In a robot arm's elbow, a 10.6 mm cable harness is coiled above the end of a motor, and winds tighter and looser as the joint turns through 220°. When tight it could drop into the ring-shaped gap round the motor, and this part is to prevent that. The motor's end cap is 56 mm across and at least 15 mm deep; the fixed bore round it is 93 mm across, and cap and bore end level. The motor turns inside that bore. Counting angles clockwise round the motor from its sockets, as seen from the coil, the sockets' leads leave at 0° and the harness goes down into the gap at 270°, so both places must stay open. There it is tied to a bracket, which turns with the motor and stands in the gap from 239° to 287°. The part sits on the cap and touches only cables and cap. 200 a year are required.

The gap between cap and bore is 18.5 mm wide and the harness 10.6, so it would fall in. I bridge the gap with a thin brim that turns with the motor.

A 2 mm disc lies on the cap's end. From 25° to 235° it runs out to a radius of 44.5 mm, which leaves 2 mm to the bore. The other 150° stay open for the leads at 0° and the harness at 270°. Over the same 210° a skirt, 2 mm thick and 8 mm deep, reaches down round the cap with 0.15 mm of play; it centres the part and gives glue a hold.

Printed in PA12 powder, disc, brim and skirt are one piece without a mould. Tumbling smooths it, and all edges that face the coil are rounded by 1 mm, because the wires rub there. They cross not only the brim's outer edge but also its two ends, at 25° and 235°, and the disc's rim along the open 150°; with the outer edge alone rounded, those would stand square against moving wires.

The part in CadQuery (millimetres):

```python
"""Elbow coil floor. It sits on the motor's end cap and keeps the coil out of the gap round it when it is wound tight. Z = 0 lies on the cap's end and Z points into the motor, so the part is drawn upside down; the sockets are on +X."""

import cadquery as cq

SERVO_400_FRAME = 60
BEARING_3_BORE, BEARING_3_STUB_WALL = 100, 3.5
COIL_FLOOR, COIL_FLOOR_ARC = (2, 8), (25, 235)  # thickness and depth of its skirt; from and to these angles from the motor's sockets


def cap_radius(frame):
    return min(frame / 2 - 1, 28)


(thick, skirt), (start, end) = COIL_FLOOR, COIL_FLOOR_ARC
cap, edge = cap_radius(SERVO_400_FRAME) + 0.15, BEARING_3_BORE / 2 - BEARING_3_STUB_WALL - 2

disc = cq.Workplane("XY").circle(cap).extrude(-thick)
floor = (
    cq.Workplane("XZ")
    .polyline([(cap, -thick), (edge, -thick), (edge, 0), (cap + thick, 0), (cap + thick, skirt), (cap, skirt)])
    .close()
    .revolve(end - start, (0, 0, 0), (0, 1, 0))
    .union(disc)
    .edges("<Z")
    .fillet(1)  # all edges that face the coil: the wires rub there
)

result = floor.rotate((0, 0, 0), (0, 0, 1), start)
```
